Eight equal jaws, 45° apart, squeeze a hose ferrule; this is one of them. Datum: the head's axis, and the flat face on which the jaw's front end slides 11 mm inward. At the end all eight must shut on each other and stop the drive.

- Die: 75 mm long, back radius 27.5, standing 38.5 from the axis when open. Its 10 mm peg at mid-length is 15 long, with a groove 13 behind the back for a headed M5 x 12 ball plunger.
- Drive: a bearing plate, 24.6 x 70 x 3, on the jaw's back. Its outer face falls 1 in 3 from 77.5 mm radius at the front. Two M3 screws, 18 and 54 mm down the slope.
- Guide: fixed screw 56 mm from the axis, neck 5.5 x 3, head 8.5 x 2.4.
- Two springs between neighbours, 7 mm outside, 14.5 long when shut.
- Midway between neighbours also a return spring, 12.5 mm outside, parallel to the head's axis and 56 mm from it. The jaw must clear it.

Radial load 113 kN, and 153 kN when pumped shut. 3,200 a year.

The jaw is a wedge and also the head's end stop, so its flanks matter as much as its slope. They stand at 22.5° each side and meet over 10.4 mm of height and 75 mm of length. Pumped shut, 153 kN becomes 200 kN on each flank. Less the spring pockets that is 691 mm², or 290 MPa. I mill the jaw from 42CrMo4, induction-harden the die seat to 52 HRC and finish by grinding.

Outside the flanks the body is 29 mm wide. A return spring's centre lies 56 sin 22.5° = 21.4 mm from the jaw's middle plane; less 6.25 for the spring and 14.5 for the jaw, 0.7 mm stays free. The back lies 3 mm below the drive face, to take the plate.

A T-slot across the front end, 5.7 and 9 mm wide, runs on the guide. Its 2.8 mm lip leaves 0.2 mm of play.

The peg socket is 16 mm deep. The ball plunger enters from the front, 51.5 mm from the axis, outside the loaded flanks. The spring pockets, 7.25 mm deep, sit on either side of the peg socket; two facing pockets hold a shut spring.

The model, in FreeCAD:

```python
"""Jaw. Drawn open, about the head's axis. The face on which its front end slides lies at z = 50."""

from math import cos, radians, sin, tan

import FreeCAD as App
import Part
from FreeCAD import Vector

PLATE_T = 44
JAWS, JAW_L, JAW_W, JAW_HEEL, OPEN_R, TRAVEL = 8, 75, 29, 14, 38.5, 11
SLOPE = 1 / 3  # 1.5 of stroke closes the jaws by 1 on the diameter
SHUT_R = OPEN_R - TRAVEL
STEP = 360 / JAWS
THRUST_T = 6
JAW_Z = PLATE_T + THRUST_T
PAD_T = 3
PAD_START = 8
PAD_SCREWS = (10, 46)
PAD_THREAD = 6.2
GUIDE_SLOT, GUIDE_LIP, GUIDE_TEE, GUIDE_DEPTH = 5.7, 2.8, 9, 5.8
PEG_D, PEG_DEPTH, DETENT_X, DETENT_ROOM, DETENT_L = 10, 16, 13, 7, 12  # the ball plunger lies outside the ring that the shut jaws form
DETENT_SEAT = (JAW_L - PEG_D) / 2 - DETENT_L
COIL_R, COIL_Z, COIL_POCKET, COIL_DEPTH = 32.5, (28.5, 46.5), 7.5, 7.25
BORE_R = 82.5


def slope_at(z):
    """Radius of the bearing plate's outer face, with the jaws open."""
    return OPEN_R + JAW_HEEL + SLOPE * (JAW_Z + JAW_L - z)


JAW_BACK = Vector(slope_at(JAW_Z), 0, JAW_Z)
BACK_ALONG = Vector(-SLOPE, 0, 1).normalize()
BACK_OUT = Vector(1, 0, SLOPE).normalize()
FLANKS = [(Vector(TRAVEL + COIL_R * cos(a), COIL_R * sin(a), 0), Vector(-side * sin(a), side * cos(a), 0))
          for side, a in ((1, radians(STEP / 2)), (-1, radians(-STEP / 2)))]


def point(d, angle=140):
    """Length of a drill's point."""
    return d / 2 / tan(radians(angle / 2))


def hole(body, at, into, d, depth, flat=False):
    drill = Part.makeCylinder(d / 2, depth, at, into)
    if not flat:
        tip = Part.makeCone(d / 2, 0, point(d), at + into * depth, into)
        drill = drill.fuse(tip)
    return body.cut(drill)


def tapped(body, at, into, d, pitch, depth):
    """A thread of that depth, in a hole that is drilled two pitches deeper."""
    body = hole(body, at, into, round(d - pitch, 1), depth + 2 * pitch)
    return hole(body, at, into, d, depth, flat=True)


shoulder = TRAVEL + JAW_W / 2 / tan(radians(STEP / 2))
back = JAW_BACK - BACK_OUT * PAD_T

outline = [(TRAVEL, 0), (shoulder, -JAW_W / 2), (BORE_R, -JAW_W / 2), (BORE_R, JAW_W / 2), (shoulder, JAW_W / 2), (TRAVEL, 0)]
jaw = Part.Face(Part.makePolygon([Vector(x, y, JAW_Z) for x, y in outline])).extrude(Vector(0, 0, JAW_L))
jaw = jaw.cut(Part.makeCylinder(SHUT_R, JAW_L, Vector(TRAVEL, 0, JAW_Z)))

corners = [(-2 * JAW_L, JAW_W), (2 * JAW_L, JAW_W), (2 * JAW_L, -JAW_W), (-2 * JAW_L, -JAW_W), (-2 * JAW_L, JAW_W)]
behind = Part.Face(Part.makePolygon([back + BACK_ALONG * u + Vector(0, y, 0) for u, y in corners]))
jaw = jaw.cut(behind.extrude(BACK_OUT * BORE_R))

# T-slot for the guide pin
for wide, start in ((GUIDE_SLOT, 0), (GUIDE_TEE, GUIDE_LIP)):
    slot = Part.makeBox(BORE_R, wide, GUIDE_DEPTH - start, Vector(0, -wide / 2, JAW_Z + start))
    jaw = jaw.cut(slot)

jaw = hole(jaw, Vector(SHUT_R, 0, JAW_Z + JAW_L / 2), Vector(1, 0, 0), PEG_D, TRAVEL + PEG_DEPTH)  # takes the 10 mm peg of a die
jaw = hole(jaw, Vector(OPEN_R + DETENT_X, 0, JAW_Z), Vector(0, 0, 1), DETENT_ROOM, DETENT_SEAT, flat=True)
jaw = hole(jaw, Vector(OPEN_R + DETENT_X, 0, JAW_Z), Vector(0, 0, 1), 5, JAW_L / 2, flat=True)
for origin, normal in FLANKS:
    for z in COIL_Z:
        jaw = hole(jaw, origin + Vector(0, 0, JAW_Z + z), normal * -1, COIL_POCKET, COIL_DEPTH, flat=True)
for x in PAD_SCREWS:
    jaw = tapped(jaw, back + BACK_ALONG * (PAD_START + x), BACK_OUT * -1, 3, 0.5, PAD_THREAD)

result = jaw.removeSplitter()
Part.show(result)
```
